This pin joins the drive parts of an air clamp and carries the clamp's full internal force to two guide rollers. Everything is symmetrical; distances are from the mid-plane.

- A link with a 12 mm bush, 8 mm wide, centred.
- A fork with 12 mm holes, from 4.15 to 10 mm on each side.
- Two thin hand links with 12 mm eyes, from 10.3 to 12.3 mm.
- Two rollers with 10 mm bushes, from 12.4 to 18.4 mm.
- Housing walls at 18.6 mm.

The link pushes with 5.2 kN on every stroke and 16.6 kN at worst; the rollers push back, half each. Link and hand links swing on the pin and the rollers turn on it, in grease. It has to drop in from one side during assembly, with the housing walls alone to keep it in. Quantity: 1,500 a year.

Bending between link and rollers sets the thickness. At 16.6 kN the middle sees 8,290 N x 13.4 mm = 111 Nm. On 11.97 mm that is 660 MPa; at the rollers' 10 mm it would be 1,140 MPa. So the pin is thick as far out as the hand links, 12.3 mm each side, and steps down to 9.97 mm only for the rollers. At that step the moment has fallen to 26 Nm, or 264 MPa.

Both ends are alike and no part of the pin is thicker than the fork's hole, so it drops through from either side. It is 37 mm long and floats 0.1 mm from each wall, without clips or grooves to weaken it.

Lined bushes need a hard, smooth journal. The pin is turned in 100Cr6, hardened to 60 HRC and ground on all three journals in one holding, which keeps the two roller journals in line.

CAD program (build123d, mm):

```python
"""Clevis pin."""

from build123d import *

PLAY = 0.03
LEAD = 0.3
PIN_D = 10
CLEVIS_PIN_D = 12
ROLLER_Z = 12.4
ROLLER_W = 6
HAND_LINK_Z = 10.3
HAND_LINK_T = 2


def outline(corners, plane=Plane.XY):
    """A polygon; a corner (x, y, r) is rounded."""
    with BuildSketch(plane) as sketch:
        turn = sum(a[0] * b[1] - a[1] * b[0] for a, b in zip(corners, [*corners[1:], corners[0]]))
        Polygon(*[c[:2] for c in (corners if turn > 0 else corners[::-1])], align=None)
        for x, y, r in (c for c in corners if len(c) == 3):
            fillet(sketch.vertices().sort_by_distance((x, y, 0))[0], r)
    return sketch.sketch


def half_section(points):
    """(radius, z) corners of a round piece."""
    return outline(points, Plane.XZ)


def solid_section(profile):
    return half_section([(0, profile[0][1]), *profile, (0, profile[-1][1])])


def clevis_pin_end():
    """From one end inward: the roller's journal, then the thick middle, which bends with 660 MPa when the link pushes with 16.6 kN."""
    r, body, shoulder, end = (PIN_D - PLAY) / 2, (CLEVIS_PIN_D - PLAY) / 2, HAND_LINK_Z + HAND_LINK_T, ROLLER_Z + ROLLER_W + 0.1
    return [(r - LEAD, end), (r, end - LEAD), (r, shoulder), (body - LEAD, shoulder), (body, shoulder - LEAD)]


end = clevis_pin_end()
with BuildPart() as pin:
    revolve(solid_section([(r, -z) for r, z in end] + end[::-1]), Axis.Z)

result = pin.part
```
